Two of these jaws, one turned over, face each other in a hand tool that crimps copper rings on pipe. From a datum on the meeting plane, level with the jaw pin (x outward, y toward the tip), each rocks on a 10 mm pin at (18, 0) between plates 14.1 mm apart. A 9 mm pivot at (26.16, -54.12) pushes its tail outward with 13.7 kN, between handle walls 10 mm apart that reach 9 mm round that pivot. Closed, the pair forms round seats of 17.9 mm at y = 55.5 and 24.1 mm at y = 31.5, which take 13.3 and 15.7 kN. A roller, 6 mm in diameter and 13.8 mm long, lies between the jaws at y = -1.5 and keeps them in step while each opens about 18°. The tool works in damp and dust; 40,000 jaws are needed a year.

The jaw is a lever with 738 N·m at its pin, so I want tough, hard steel and a deep section there. I drop forge it in 42CrMo4 and harden it to 46 HRC. At 14 mm thick and about 33 mm deep, less the pin hole and the roller's notch, it bends at about 380 MPa.

The forging parts at mid-thickness, with 5° of draft on the flanks. A 3 mm pocket in each face removes metal near the middle of the shank, where bending is low. The tail steps down to 9 mm and can stay as forged, since the walls leave 0.5 mm on each side.

The cuts are few: the faces, holes, notch, seats, slotted meeting face and heel. The notch is 6.2 mm for the 6 mm roller. Below it the heel is milled back at 18°, so that the two heels pass as the jaws open. Slots 1.5 mm deep in the meeting face give pinched metal somewhere to go. They sit off centre, so those of the turned-over jaw are staggered.

CAD program (FreeCAD, mm):

```python
"""Jaw."""

from math import acos, atan2, cos, degrees, dist, pi, radians, remainder, sin, tan
import FreeCAD as App
import Part
from FreeCAD import Vector

PIN_X, EAR_X, TAIL_Y = 18, 27, -54
PIN_D, PIVOT_D = 10, 9
DIAL_SIDES = 8
DIAL_STEP = 360 / DIAL_SIDES
THROW_X = 0.2 * cos(radians(180 - DIAL_STEP / 2))  # x offset of one tail pivot in a new tool; it is an eccentric pin, turned in steps to take up wear
SHIFT = -THROW_X / 2  # both handles move over by half of that, so that the two tail pivots lie evenly about the meeting plane
TAIL_X = EAR_X - SHIFT
PRELOAD = 0.75  # the shut handles push each tail so much farther out than where the jaws first meet
SPRUNG = degrees(PRELOAD / -TAIL_Y)  # the jaw is drawn unstrained, so its tail hole is turned back about the jaw pin by this angle
EYE_X, EYE_Y, _ = App.Placement(Vector(PIN_X, 0, 0), App.Rotation(Vector(0, 0, 1), -SPRUNG)).multVec(Vector(TAIL_X - PIN_X, TAIL_Y, 0))  # the jaw's tail hole
JAW_T, JAW_W, TIP_Y = 14, 33, 70
SEATS = [(55.5, 17.9), (31.5, 24.1)]  # y, diameter: ASTM F1807 crimps gauge 17.78 to 18.16 on 1/2 in tube and 24.00 to 24.38 on 3/4 in
STEP_Y, STEP_L, STEP_R, TAIL_EDGE, SEAT_EDGE = -39, 1.5, 2, 1.2, 0.4
TAIL_T, EYE_R, JAW_DRAFT, FACE_STOCK = 9, 8.5, 5, 1.5  # tail and flanks stay as forged; the meeting face is cut from stock
ROLLER_Y = -1.5
ROLLER_D = 6
NOTCH_X, NOTCH_D = 0.1, ROLLER_D + 0.2
HEEL_GAP, HEEL_ANGLE, HEEL_L = 1.2, 18, 9  # the heels below the notch are milled, so that they pass each other as the jaws open
POCKET = [(28.5, -35.5), (28.5, -12.5), (9.5, -12.5), (16.5, -35.5)]
POCKET_DEPTH, POCKET_DRAFT, POCKET_R = 3, 25, 2  # the same in both faces
SLOTS, SLOT_W, SLOT_DEPTH = (3, -1), 1.5, 1.5  # room in the meeting faces for pinched metal, staggered between the two jaws
JAW = [(-FACE_STOCK, 1, 0), (-16, -18, -21), (24, -53, 7.5), (EYE_X, EYE_Y, EYE_R), (JAW_W + 5, -46, -5), (JAW_W - 12, 38, 12.5), (10.5, TIP_Y - 10.5, 10.5), (-FACE_STOCK, TIP_Y, 0)]


def outline(rounds, inset=0):
    """A closed wire of arcs and the straight lines that touch them."""
    normals = []
    for (x0, y0, r0), (x1, y1, r1) in zip(rounds, rounds[1:] + rounds[:1]):
        normals.append(atan2(y1 - y0, x1 - x0) - acos((r0 - r1) / dist((x0, y0), (x1, y1))))
    corners = []
    for (x, y, r), a0, a1 in zip(rounds, normals[-1:] + normals[:-1], normals):
        half = remainder(a1 - a0, 2 * pi) / 2
        if r:
            corners.append([Vector(x + (r - inset) * cos(a), y + (r - inset) * sin(a), 0) for a in (a0, a0 + half, a1)])
        else:
            miter = inset / cos(half)
            corners.append([Vector(x - miter * cos(a0 + half), y - miter * sin(a0 + half), 0)])
    edges = []
    for corner, following in zip(corners, corners[1:] + corners[:1]):
        if len(corner) == 3:
            edges.append(Part.Arc(*corner).toShape())
        edges.append(Part.LineSegment(corner[-1], following[0]).toShape())
    return Part.Wire(edges)


def drafted(rounds, height, draft):
    """A solid that stands on the outline and narrows upwards by the draft angle."""
    upper = outline(rounds, height * tan(radians(draft))).translated(Vector(0, 0, height))
    return Part.makeLoft([outline(rounds), upper], True, True)


def jaw_pocket():
    """The forged recess in the upper face."""
    inset = POCKET_DEPTH * tan(radians(POCKET_DRAFT)) + POCKET_R
    centres = outline([(x, y, 0) for x, y in POCKET], inset).OrderedVertexes
    pocket = drafted([(v.X, v.Y, POCKET_R) for v in centres], 2 * POCKET_DEPTH, -POCKET_DRAFT)  # rounds the corners
    floor_edges = [e for e in pocket.Edges if e.CenterOfMass.z < 1e-5]
    return pocket.makeFillet(POCKET_R, floor_edges).translated(Vector(0, 0, JAW_T / 2 - POCKET_DEPTH))


def half_forging():
    """Upper half of the jaw as forged, with stock on its face: drafted flanks, the pocket, and the step down to the tail."""
    profile = [(2 * TAIL_Y, TAIL_T / 2), (STEP_Y - STEP_L, TAIL_T / 2), (STEP_Y + STEP_L, JAW_T - TAIL_T / 2), (2 * TAIL_Y, JAW_T)]
    step = Part.Face(Part.makePolygon([Vector(0, y, z) for y, z in profile + profile[:1]])).extrude(Vector(2 * JAW_W, 0, 0))
    step = step.makeFillet(STEP_R, [e for e in step.Edges if abs(e.CenterOfMass.y - (STEP_Y - STEP_L)) < 1e-5])
    half = drafted(JAW, JAW_T / 2, JAW_DRAFT).cut(jaw_pocket()).cut(step)
    tail_edges = [e for e in half.Edges if abs(e.CenterOfMass.z - TAIL_T / 2) < 1e-5]
    return half.makeFillet(TAIL_EDGE, [min(tail_edges, key=lambda e: e.CenterOfMass.y)])


stock = Part.makeBox(2 * FACE_STOCK, 3 * TIP_Y, 2 * JAW_T, Vector(-2 * FACE_STOCK, -1.5 * TIP_Y, -JAW_T))
jaw = half_forging().cut(stock)
for y, d in SEATS:
    rim = d / 2 + SEAT_EDGE
    jaw = jaw.cut(Part.makeCylinder(d / 2, 2 * JAW_T, Vector(0, y, -JAW_T)))
    jaw = jaw.cut(Part.makeCone(0, rim, rim, Vector(0, y, JAW_T / 2 - rim)))
jaw = jaw.fuse(jaw.mirror(Vector(0, 0, 0), Vector(0, 0, 1))).removeSplitter()
for x, y, d in [(NOTCH_X, ROLLER_Y, NOTCH_D), (PIN_X, 0, PIN_D), (EYE_X, EYE_Y, PIVOT_D)]:
    jaw = jaw.cut(Part.makeCylinder(d / 2, 2 * JAW_T, Vector(x, y, -JAW_T)))

heel = Part.makeBox(NOTCH_D, HEEL_L, JAW_T, Vector(HEEL_GAP / 2 - NOTCH_D, -HEEL_L / 2, -JAW_T / 2))
heel = heel.rotated(Vector(PIN_X, 0, 0), Vector(0, 0, 1), HEEL_ANGLE)
jaw = jaw.cut(heel)
for z in SLOTS:
    jaw = jaw.cut(Part.makeBox(2 * SLOT_DEPTH, TIP_Y, SLOT_W, Vector(-SLOT_DEPTH, 0, z - SLOT_W / 2)))

result = jaw.removeSplitter()
Part.show(result)
```
